Please design the floor and end walls of the robot's hull. Datum: x forward from the middle axle, y left, z up from the ground.

It closes the space between two welded side plates whose inner faces are 260 mm apart. Their lower edge runs at z 100 from x -415 to 418, then slants up to z 135 at x -454 and 457. The nose closes at z 253. At the rear a platform at z 448, reaching to x -405, carries a mast (M8 at x -425, y 102) and a camera stand (M5 at x -426, y ±12). Above z 404 the arm's eyes turn outside y ±128.

Guard rail bolts, M6: nose at y ±116, z 200 and 228; rear at y ±75, z 430. Cable reel, M6 threads in the rear: y 44 and -92 at z 235, 210 and 175; y ±111 at z 156. Aerial socket, M12, in the rear: y 100, z 302. Spare M4 threads in the rear, closed by screws: y 45, z 343; y -80, z 360; y 105 and -92, z 252. On the floor, M4: contactor at x -178, y ±36; fuse block at x -262, y ±58. A welded beam, 240 × 60 mm, crosses the floor at x 145; two actuators stand on it, and each pushes with up to 2.4 kN down and 2.3 kN forward, 32 mm above the floor. Outdoors; 25 a year.

One strip can be floor, both end walls and the rear platform, so there are no cross seams on the underside to weld or leak. It is 260 mm wide, laser-cut from 5052-H32, which folds and welds well, with five bends at 5 mm inside radius.

At 240 mm the floor beam would stop 10 mm short of each side plate and leave the sheet to carry the thrust across that strip. Held at both edges it would see 2.4 kN × 10 mm / 2 = 12 N m from the downward push. On a 60 mm width of 4 mm sheet that is 75 MPa, under the roughly 90 MPa at which 5052 yields beside a weld. A 3 mm sheet would see 133 MPa. The forward push also tilts the beam, with 2.3 kN × 32 mm = 74 N m. At the front edge this adds 6 × 74 N m / (60 mm)² = 123 N/mm to the 40 N/mm of the downward push, so the sheet there would see about 75 MPa × 163 / 40 = 306 MPa, over three times its yield. The beam's designer is therefore asked for a length of 260 mm, with a 6 mm fillet weld across each end to the side plate and welds along both long edges to the floor. At the front corner an end weld carries the same 163 N/mm down and 2.3 kN / 60 mm = 38 N/mm forward, together 167 N/mm. On its 4.2 mm throat that is 40 MPa, under the 52 MPa at which metal with a yield of 90 MPa gives way in shear. The actuators stand 47 mm from the side plates, so the 10 mm beam and the floor, welded into one 14 mm section, bend under 2.4 kN × 47 mm = 113 N m, which is 58 MPa. With the 240 mm beam the floor is too weak, so the hull must not be made until the longer beam and its end welds are in the drawings. This spot is still to be tested. The model below holds only the strip.

Above z 404 the strip narrows to 250 mm, which leaves the arm's eyes 3 mm a side. Rail bolts get 7 mm clearance holes. The reel's M6 threads are cut straight into the 4 mm wall. The floor also has M4 threads for the contactor and fuse block, and the rear wall has a 12.3 mm hole for the aerial socket.

The model, in OpenSCAD:

```openscad
// Belly.

$fn = 96;
eps = 0.01;

HULL_REAR = -454;
HULL_NOSE = 457;
HULL_HALF = 135;
SIDE_T = 5;
BELLY_T = 4;
COVER_T = 2;
HULL_IN = HULL_HALF - SIDE_T;
FLOOR_Z = 100;
CHINE_Z = 135;
CHINE_RUN = 39;
NOSE_Z = 253;
BAY_Z = 402;
SHELF_Z = 448;
SHELF_FRONT = -405;
BEND_R = 5;  // inside radius of the folds
REAR_BLANKS = [[45, 343], [-80, 360], [105, 252], [-92, 252]];
COAX_AT = [100, 302];
REEL_HOLES = concat(
    [for (y = [44, -92], z = [235, 210, 175]) [y, z]],
    [[111, 156], [-111, 156]]
);  // blanked by screws while no cable reel is fitted
RAIL_REAR_Z = 430;
RAIL_LEG_Y = 116;
RAIL_FRONT_BOLTS = [200, 228];
RAIL_REAR_BOLT = 75;
MAST_AT = [-425, 102];
STAND_SCREWS = [[-426, 12], [-426, -12]];
CONTACTOR_AT = [-178, 0];
FUSES_AT = [-262, 0];
DRIVER_EARS = [[0, -58], [0, 58]];
FLOOR_EARS = [[0, -36], [0, 36]];
ARM_HALF = 153;
TUBE = 25;
ARM_IN = ARM_HALF - TUBE;
CLEAR_5 = 5.5;
CLEAR_8 = 9;
SIDES = [1, -1];  // left, right

BELLY_LINE = [
    [HULL_REAR, CHINE_Z],
    [HULL_REAR + CHINE_RUN, FLOOR_Z],
    [HULL_NOSE - CHINE_RUN, FLOOR_Z],
    [HULL_NOSE, CHINE_Z]
];

function shifted(points, origin) = [for (p = points) origin + p];

// Side view of the hull, with sharp corners.
module hull_outline() {
    polygon(concat([[HULL_REAR, SHELF_Z]], BELLY_LINE, [[HULL_NOSE, SHELF_Z]]));
}

// Sheet folded from the shelf, down the rear, along the floor and up the nose.
module bent_strip() {
    rotate([90, 0, 0])
        linear_extrude(height = 2 * HULL_IN, center = true)
            difference() {
                offset(r = BEND_R + BELLY_T) offset(delta = -BEND_R - BELLY_T) hull_outline();
                offset(r = BEND_R) offset(delta = -BEND_R - BELLY_T) hull_outline();
                // open between the shelf's front edge and the top of the nose
                translate([SHELF_FRONT, NOSE_Z - 0.5])
                    square([HULL_NOSE - SHELF_FRONT + eps, SHELF_Z - NOSE_Z + 0.5 + eps]);
            }
}

// Holes at (y, z) through an upright wall whose low x side is at x.
module wall_holes(d, points, x) {
    for (p = points)
        translate([x - eps, p[0], p[1]])
            rotate([0, 90, 0])
                cylinder(d = d, h = BELLY_T + 2 * eps);
}

// Holes at (x, y) through a level sheet whose underside is at z.
module level_holes(d, points, z) {
    for (p = points)
        translate([p[0], p[1], z - eps])
            cylinder(d = d, h = BELLY_T + 2 * eps);
}

difference() {
    bent_strip();

    // room for the arm's eyes
    for (m = [0, 1])
        mirror([0, m, 0])
            translate([HULL_REAR - eps, ARM_IN - 3, BAY_Z + COVER_T])
                cube([
                    SHELF_FRONT - HULL_REAR + 2 * eps,
                    HULL_IN - ARM_IN + 3 + eps,
                    SHELF_Z - BAY_Z - COVER_T + eps
                ]);

    // rail bolts
    wall_holes(7, [for (s = SIDES, z = RAIL_FRONT_BOLTS) [s * RAIL_LEG_Y, z]], HULL_NOSE - BELLY_T);
    wall_holes(7, [for (s = SIDES) [s * RAIL_REAR_BOLT, RAIL_REAR_Z]], HULL_REAR);

    wall_holes(6, REEL_HOLES, HULL_REAR);
    wall_holes(4, REAR_BLANKS, HULL_REAR);
    wall_holes(12.3, [COAX_AT], HULL_REAR);

    level_holes(CLEAR_8, [MAST_AT], SHELF_Z - BELLY_T);
    level_holes(CLEAR_5, STAND_SCREWS, SHELF_Z - BELLY_T);
    level_holes(4, concat(shifted(FLOOR_EARS, CONTACTOR_AT), shifted(DRIVER_EARS, FUSES_AT)), FLOOR_Z);
}
```
